This piece closes the back of a stepper motor and carries its rear bearing. Datum: the stator's rear face and the shaft axis.

- Stator: 56.4 mm square, corners cut back for M5 screws at ±23.57 mm; bore 35 mm, rotor gap 0.06 mm. The rotor ends 2.2 mm inside.
- Bearing: 22 x 7 mm, from 2 to 9 mm behind the datum, free to slide. Behind it a shim and a spring washer need 1.0 mm together.
- Winding, board and ties: up to 9.65 mm behind the datum, outside a radius of 18.9 mm, within an octagon 51.7 mm across flats.
- Four M3 screws: arrive at x = ±16.2, y = ±24.9 mm and reach 4.8 mm past the datum.
- Leads: four, already in a rubber grommet with a 12 mm body and 15 mm lips, leave through the +x side 8.2 mm behind the datum.
- Loads: 35 N across the bearing, 50 N backward.
- Room: 15 mm long. Yearly need: 200,000.

The leads arrive with their grommet already on, so a closed hole would mean threading them. I cut an open notch into the seating face instead, and the grommet slides in as the stator is seated. The notch is rebated inside, which leaves a wall of about 1 mm for the lips to grip.

A380, die cast, gives the notch, the room and the scalloped corners in one shot; the die parts at the seating face. The room is 10 mm deep, 0.35 mm beyond the ties, and with a 2 mm back wall the bell is 12 mm long.

The seating face, the 34.98 mm spigot and the 22.01 mm bearing pocket are turned in one chucking, because any offset between them closes the rotor gap. The pocket's floor lies 10 mm behind that face, to hold bearing, shim and washer, and takes the washer's push round a 10 mm hole.

The screw holes are tapped 7 mm and drilled 8.5 mm deep, so the screws never bottom and the holes stay closed at the back.

The model, in build123d:

```python
"""Rear bell. z = 0 is the stator's rear face, and what lies behind it has negative z; the leads leave toward +x."""

from math import radians, tan
from build123d import *

FRAME, FRONT_LENGTH, STACK_LENGTH, REAR_LENGTH = 56.4, 11, 32, 12
SCALLOP, SCALLOP_R, SHOULDER_R = 9.2, 4.6, 2.5  # room for an M5 cap screw's head, ISO 4762, or an M5 nut
STACK_END = FRONT_LENGTH + STACK_LENGTH
EDGE = 0.3
SCREW_PITCH = (32.4, 49.8)
SCREW_D = 3
THREAD_PITCH = 0.5
TAP_DRILL_D = SCREW_D - THREAD_PITCH
TAP_DEPTH = 7
DRILL_DEPTH = 8.5
BORE_D = 35
YOKE = 25.7
POLES = 8
HALF_POLE_ANGLE = 180 / POLES
CORE_LENGTH = 12.5
MAGNET_THICK = 3
GLUE_LINE = 0.05
COLLAR_LENGTH = MAGNET_THICK + 2 * GLUE_LINE
SPACER_LENGTH = 4.2
BEARING_D = 22
BEARING_WIDTH = 7
BEARING_SEAT_D = BEARING_D + 0.01
WASHER_ROOM = 0.5
SHIM_THICK = 0.5
FRONT_BEARING = 1.5
ROTOR_START = FRONT_BEARING + BEARING_WIDTH + SPACER_LENGTH
COLLAR_START = ROTOR_START + CORE_LENGTH
COLLAR_END = COLLAR_START + COLLAR_LENGTH
ROTOR_END = COLLAR_END + CORE_LENGTH
REAR_BEARING = ROTOR_END + SPACER_LENGTH
WASHER_START = REAR_BEARING + BEARING_WIDTH + SHIM_THICK
STOCK, DRAFT, CORE_DRAFT, CAST_R = 0.4, 1.5, 3, 0.8
ROOM = 26.5
REAR_ROOM_DEPTH = 10
SPIGOT_D, SPIGOT_BORE, SPIGOT_HEIGHT, SPIGOT_RUNOUT = BORE_D - 0.02, 31.4, 1.2, 0.3
HUB_D, HUB_DROP, GROOVE_DEPTH, REAR_HOLE_D = 26, 1.5, 6.5, 10
REAR_SEAT_DEPTH = WASHER_START + WASHER_ROOM - STACK_END
NOTCH_WIDTH, NOTCH_WALL, NOTCH_REBATE, REBATE_DEPTH = 12, 1, 1.5, 7
GROMMET_SQUEEZE = 1.15


def slope(angle):
    return tan(radians(angle))


SCREWS = [(x * SCREW_PITCH[0] / 2, y * SCREW_PITCH[1] / 2) for x, y in ((1, 1), (-1, 1), (-1, -1), (1, -1))]


def level(z):
    return Plane.XY.offset(z)


def edges_at(shape, z):
    return [e for e in shape.edges() if abs(e.bounding_box().min.Z - z) + e.bounding_box().size.Z < 1e-3]


def octagon(apothem, corner=0):
    with BuildSketch() as sketch:
        RegularPolygon(apothem, POLES, major_radius=False, rotation=HALF_POLE_ANGLE)
        if corner:
            fillet(sketch.vertices(), corner)
    return sketch.sketch


def body_outline():
    """The square of the stack and bells, scalloped behind the mounting holes."""
    with BuildSketch() as sketch:
        Rectangle(FRAME, FRAME)
        with GridLocations(FRAME, FRAME, 2, 2):
            RectangleRounded(2 * SCALLOP, 2 * SCALLOP, SCALLOP_R, mode=Mode.SUBTRACT)
        fillet([v for v in sketch.vertices() if max(abs(v.X), abs(v.Y)) > FRAME / 2 - 0.01], SHOULDER_R)
    return sketch.sketch


def drafted(sketch, start, end, angle):
    """The sketch, true to size at start and narrowing toward end."""
    with BuildPart() as prism:
        with BuildSketch(level(start)):
            add(sketch)
        extrude(amount=end - start, taper=angle)
    return prism.part


def turned(points):
    """An outline of (radius, z) revolved about z."""
    with BuildPart() as solid:
        with BuildSketch(Plane.XZ):
            Polygon(*points, align=None)
        revolve(axis=Axis.Z)
    return solid.part


def bell_hollow(room_depth, seat_depth):
    """What the die's core leaves in a bell: coil room, a groove behind the spigot, and the bearing pocket."""
    lean = slope(CORE_DRAFT)
    spigot, pocket = SPIGOT_D / 2 + STOCK, BEARING_SEAT_D / 2 - STOCK / 2
    with BuildPart() as hollow:
        add(drafted(octagon(ROOM, 3), SPIGOT_HEIGHT, -room_depth, CORE_DRAFT))
        add(turned([(0, SPIGOT_HEIGHT), (spigot, SPIGOT_HEIGHT),
                    (spigot + (SPIGOT_HEIGHT + room_depth) * lean, -room_depth), (0, -room_depth)]), mode=Mode.SUBTRACT)
        fillet(edges_at(hollow, -room_depth), CAST_R)
        with BuildSketch(Plane.XZ) as section:
            Polygon((0, SPIGOT_HEIGHT), (SPIGOT_BORE / 2, SPIGOT_HEIGHT),
                    (SPIGOT_BORE / 2 - (SPIGOT_HEIGHT + GROOVE_DEPTH) * lean, -GROOVE_DEPTH),
                    (HUB_D / 2 + (GROOVE_DEPTH - HUB_DROP) * lean, -GROOVE_DEPTH), (HUB_D / 2, -HUB_DROP),
                    (pocket - 0.1, -HUB_DROP), (pocket - 0.1 - (seat_depth - STOCK - HUB_DROP) * lean, STOCK - seat_depth),
                    (0, STOCK - seat_depth), align=None)
            fillet([v for v in section.vertices() if v.X > 0 and v.Y < -HUB_DROP - 1], CAST_R)
        revolve(axis=Axis.Z)
    return hollow.part


def bell_boss():
    """The metal above the seating face, of which the hollow leaves the spigot."""
    return turned([(0, 0), (ROOM - 1, 0), (ROOM - 1, SPIGOT_HEIGHT), (0, SPIGOT_HEIGHT)])


def bell_turning(seat_depth):
    """What one chucking takes off a bell: seating face, spigot and bearing seat."""
    spigot, seat, top = SPIGOT_D / 2, BEARING_SEAT_D / 2, SPIGOT_HEIGHT
    with BuildPart() as cut:
        add(turned([(spigot - EDGE, top), (spigot, top - EDGE), (spigot, -SPIGOT_RUNOUT), (spigot + 2, -SPIGOT_RUNOUT),
                    (spigot + 2, 0), (FRAME, 0), (FRAME, top)]))
        add(turned([(0, -HUB_DROP), (seat + EDGE, -HUB_DROP), (seat, -HUB_DROP - EDGE), (seat, -seat_depth), (0, -seat_depth)]))
    return cut.part


def lead_notch():
    # Rebated inside for the grommet's inner lip
    inner, step, outer = YOKE - 1, FRAME / 2 - NOTCH_WALL, FRAME / 2 + 2
    with BuildPart() as notch:
        for end, width, depth in ((outer, NOTCH_WIDTH, REAR_ROOM_DEPTH), (step, NOTCH_WIDTH + 2 * NOTCH_REBATE, REBATE_DEPTH)):
            with BuildSketch(level(GROMMET_SQUEEZE)):
                with Locations((inner, 0)):
                    Rectangle(end - inner, width, align=(Align.MIN, Align.CENTER))
            extrude(amount=-GROMMET_SQUEEZE - depth, taper=CORE_DRAFT)
    return notch.part


def rear_casting():
    """The rear bell as it leaves the die, which parts at the seating face."""
    with BuildPart() as bell:
        add(drafted(body_outline(), STOCK, -REAR_LENGTH, DRAFT))
        fillet(edges_at(bell, -REAR_LENGTH), CAST_R)
        add(bell_boss())
        add(bell_hollow(REAR_ROOM_DEPTH, REAR_SEAT_DEPTH), mode=Mode.SUBTRACT)
        add(lead_notch(), mode=Mode.SUBTRACT)
        add(turned([(0, STOCK - REAR_SEAT_DEPTH), (REAR_HOLE_D / 2 + 0.2, STOCK - REAR_SEAT_DEPTH),
                    (REAR_HOLE_D / 2, -REAR_LENGTH), (0, -REAR_LENGTH)]), mode=Mode.SUBTRACT)
    return bell.part


with BuildPart() as bell:
    add(rear_casting())
    add(bell_turning(REAR_SEAT_DEPTH), mode=Mode.SUBTRACT)
    with Locations(*SCREWS):
        CounterBoreHole(TAP_DRILL_D / 2, SCREW_D / 2, TAP_DEPTH, DRILL_DEPTH)  # tapped M3

result = bell.part
```
